A connector is needed between 1/2 inch water tube and the steel end plate of an electrolyser stack.

- Plate side: a G3/8 port with 21 mm of thread and an 8 mm passage behind it. A bonded seal, 23.8 outside and 2.03 thick, lies in a recess 24.3 wide and 1 deep.
- Tube side: a double-ferrule nut with 3/4-20 UNEF thread. The tube measures up to 12.83 and needs a stop. The front ferrule seats on a 20 degree cone.
- Neighbours: spring packs 25 in diameter and 37 high stand round the port, the nearest with its axis 29 from the port's.
- It is tightened to 25 N m, before or after the springs are on.
- Deionised water with oxygen, 3 bar, up to 70 °C; it must not shed metal ions.

Annual requirement: 800.

The spring packs leave a radius of 16.5 round the port. A 27 hexagon has corners at 15.6, so it turns freely, though with springs in place it needs a crowfoot spanner.

Warm deionised water with oxygen calls for 316L. I turn the body from hexagon bar, so the spanner flats come with the stock, and passivate it.

A round collar, 26.8 wide, covers the bonded seal completely. Above it stand 8.5 of hexagon, then the threaded nose, 12 long. The G3/8 stud is 21 long, and both threads have a relief at the shoulder, so they can be cut to full depth.

The tube socket is 12.9 wide, just over the largest tube, and 12.7 deep, where its floor stops the tube. Its mouth opens at 20 degrees to 15.2 for the front ferrule. An 8 bore carries on to the plate.

The part in build123d (millimetres):

```python
"""Water fitting."""

import math
from build123d import *

HEX_CHAMFER = 30
FERRULE_ANGLE = 20
NOSE_PILOT = 1.5  # the plain tip that leads a tube nut onto its thread
WATER = dict(
    name="water", bore=8, liner=16, ring=9,
    stud_size="G3/8", stud=16.662, stud_pitch=1.337, stud_l=21, stud_relief=(14.7, 2.5),  # ISO 228; 25 N m with PTFE paste
    core=15.25, thread=21, drill=23.5, spot=(24.3, 1),  # the tapped port, and the spot face that centres its seal
    seal=(17.28, 19.63, 23.8, 2.03, 0.3),  # bonded seal: lip, steel inside, outside, thickness, lip's rise
    collar=(26.8, 5.5), hexagon=(27, 8.5),  # between the spring packs it takes a crowfoot spanner, from the plate's middle
    nose_size="3/4-20", nose=19.05, nose_pitch=1.27, nose_l=12, nose_relief=(17.3, 2.5),  # UNEF, double-ferrule end for 1/2 inch tube
    tube=12.9, tube_depth=12.7, cone=15.2,  # the socket takes ASTM A269 tube at its largest
)


def hexagon(flats, height):
    """A hexagon on z = 0, chamfered down to its flats at both ends."""
    corner = flats / math.sqrt(3)
    drop = flats / 2 * math.tan(math.radians(HEX_CHAMFER))
    with BuildPart() as prism:
        with BuildSketch():
            RegularPolygon(corner, 6)
        extrude(amount=height)
        with BuildSketch(Plane.XZ):
            Polygon((flats / 2, 0), (flats, 0), (flats, drop), align=None)
            Polygon((flats / 2, height), (flats, height - drop), (flats, height), align=None)
        revolve(axis=Axis.Z, mode=Mode.SUBTRACT)
    return prism.part


port = WATER

collar_d, collar_h = port["collar"] or (0, 0)
shoulder = collar_h + port["hexagon"][1]
tip = shoulder + port["nose_l"]
cone_l = (port["cone"] - port["tube"]) / 2 / math.tan(math.radians(FERRULE_ANGLE))
with BuildPart() as body:
    with Locations((0, 0, collar_h)):
        add(hexagon(*port["hexagon"]))
    if collar_h:
        Cylinder(collar_d / 2, collar_h, align=(Align.CENTER, Align.CENTER, Align.MIN))
    for end, root, way, pilot in (("stud", 0, -1, 0), ("nose", shoulder, 1, NOSE_PILOT)):
        major, length = port[end] / 2, port[end + "_l"] - pilot
        minor, relief = port[end + "_relief"][0] / 2, port[end + "_relief"][1]
        lead = major - minor
        outline = [(0, 0), (minor, 0), (minor, relief), (major, relief + lead), (major, length - lead), (minor, length), (0, length)]
        with BuildSketch(Plane.XZ):
            Polygon(*[(r, root + way * z) for r, z in outline][::way], align=None)
        revolve(axis=Axis.Z)
    with Locations((0, 0, tip)):
        Cylinder(port["nose_relief"][0] / 2, NOSE_PILOT, align=(Align.CENTER, Align.CENTER, Align.MAX))
    Hole(port["bore"] / 2)
    with BuildSketch(Plane.XZ):  # the tube's socket and the front ferrule's seat
        floor = tip - port["tube_depth"]
        Polygon((0, floor), (port["tube"] / 2, floor), (port["tube"] / 2, tip - cone_l), (port["cone"] / 2, tip), (0, tip), align=None)
    revolve(axis=Axis.Z, mode=Mode.SUBTRACT)

result = body.part
```
